Design the middle of a robot's front arm, between the fork at its foot and the fork at its elbow.

Datum: the foot pivot; x runs along the arm to the elbow pivot at x = 1,000, y toward the rear, z across.
- Fork plates lie against the part's two sides, at z = ±50. The foot's plates are 90 wide and end at x = 290. The elbow's are 100 wide and begin at x = 788.
- A forearm turns between the elbow's plates. It reaches 42 mm from its centre line toward the arm. Folded, it comes to 33 degrees from the arm in front; stretched, its tail comes to 42 degrees behind.
- The arm works in push and pull, taken as 100 kN in a runaway stop.
- A cable bracket with two M6 screws sits on the side z = +50, at x = 353, y = -22 and -4.
- 200 a year, indoors.

Push and pull along one line suit a closed section, and the forks want two flat sides 100 apart. A rectangular tube of S355, 100 x 80 x 8, gives both straight from the saw. Its section is about 2,500 mm², so 100 kN makes 40 MPa.

The 80 mm depth is less than either fork plate's width, which leaves a ledge for fillet welds along both edges. The tube starts square at x = 230, so the foot's plates overlap it by 60 mm.

The upper end is cut at 30 degrees through x = 828. Its front edge is the longer, ending at x = 851, and there the folded forearm passes with about 5 mm to spare. The rear edge ends at 805, well clear of the tail.

The 8 mm wall takes the bracket's two M6 threads directly; they are tapped in a jig.

The model, in CadQuery:

```python
"""Front arm tube."""

import math
import cadquery as cq

FRONT_ARM = 1000
TUBE_W = 100
TUBE_D = 80
TUBE_WALL = 8
TUBE_CORNER = 12
FRONT_TUBE = (230, FRONT_ARM - 172)
FRONT_MITRE = -30
LOWER_CLIP = dict(tabs=(-647,), holes=(-22, -4))


def polar(r, angle):
    return r * math.cos(math.radians(angle)), r * math.sin(math.radians(angle))


def mitre(end, angle):
    return cq.Plane(origin=(end, 0, 0), xDir=(0, 0, 1), normal=(*polar(1, -angle), 0))


def rounded_bar(start, length, depth, width, corner):
    return (
        cq.Workplane("YZ", origin=(start, 0, 0))
        .rect(depth, width)
        .extrude(length)
        .edges("|X")
        .fillet(corner)
    )


def arm_tube(start, end, angle):
    """Square at the foot, and mitred at the head to clear the forearm."""
    length = end + TUBE_D - start
    outer = rounded_bar(start, length, TUBE_D, TUBE_W, TUBE_CORNER)
    bore = rounded_bar(
        start, length, TUBE_D - 2 * TUBE_WALL, TUBE_W - 2 * TUBE_WALL, TUBE_CORNER - TUBE_WALL
    )
    waste = cq.Workplane(mitre(end, angle)).rect(2 * TUBE_W, 2 * TUBE_W).extrude(2 * TUBE_D)
    return outer.cut(bore).cut(waste)


LOWER_CLIP_HOLES = [(FRONT_ARM + s, n) for s in LOWER_CLIP["tabs"] for n in LOWER_CLIP["holes"]]


def make_front_arm_tube():
    holes = (
        cq.Workplane("XY", origin=(0, 0, TUBE_W / 2))
        .pushPoints(LOWER_CLIP_HOLES)
        .circle(6 / 2)
        .extrude(-TUBE_WALL)
    )
    return arm_tube(*FRONT_TUBE, FRONT_MITRE).cut(holes)


result = make_front_arm_tube()
```
